On a wooden toy bird, this pivot is also the eye that everyone sees. One on each side, 800 a year, carries the nodding head. From the outside in, it passes through an 8 mm softwood plate that must swing freely, crosses a 1.25 mm gap, and is fixed in a blind hole 15 mm deep in the hardwood neck. The holes are drilled to suit it. A 4 mm bore joins the floors of the two blind holes, and a 2 mm vent leads from it out of the neck, so that spare glue and air can escape from under the pegs. Forcing the beak open loads each pivot with 265 N across, at the middle of the plate. It must also hold 90 N pulled straight out, since a loose one could choke a child.

The peg is turned in one piece from maple, so the eye cannot come off its shank. The shank is 8 mm in diameter. Taken at the neck's face, 265 N × 5.25 mm on 50 mm³ is 28 MPa, well within maple's strength.

The shank's length is 15 + 1.25 + 8 + 0.5 = 24.75 mm. The peg is pushed in until it bottoms, and that alone leaves 0.5 mm under the head, so nobody has to gauge it and the plate stays free. Glue over the 15 mm in the neck sees 90 / (π × 8 × 15) = 0.24 MPa. A 0.5 mm bevel leads the end into its hole.

The head is 10 mm wide, enough to keep the plate on. It rises 4 mm in a smooth dome that gives fingers little to grip.

CAD program (CadQuery, mm):

```python
"""Eye peg."""

import math

import cadquery as cq

SIDE_T = 8
HEAD_GAP = 1.25  # between the neck and each head side
PEG_HEAD_D = 10
PEG_HEAD_H, PEG_RIM = 4, 1
PEG_D, PEG_END, PEG_GAP = 8, 0.5, 0.5  # shank, its lead-in, and room under the head
PEG_DEPTH = 15  # each peg bottoms in a blind hole of the neck, which sets the room under its head
PEG_L = PEG_DEPTH + HEAD_GAP + SIDE_T + PEG_GAP

# the domed head: its radius, and half the angle from its top to the rim
dome_h = PEG_HEAD_H - PEG_RIM
dome_r = ((PEG_HEAD_D / 2) ** 2 + dome_h**2) / (2 * dome_h)
dome_a = math.asin(PEG_HEAD_D / 2 / dome_r) / 2

peg = (
    cq.Workplane("XZ")
    .polyline([
        (0, PEG_HEAD_H), (0, -PEG_L), (PEG_D / 2 - PEG_END, -PEG_L), (PEG_D / 2, PEG_END - PEG_L),
        (PEG_D / 2, 0), (PEG_HEAD_D / 2, 0), (PEG_HEAD_D / 2, PEG_RIM),
    ])
    .threePointArc(
        (dome_r * math.sin(dome_a), PEG_HEAD_H - dome_r * (1 - math.cos(dome_a))),
        (0, PEG_HEAD_H),
    )
    .close()
    .revolve(360, (0, 0, 0), (0, 1, 0))
)

result = peg
```
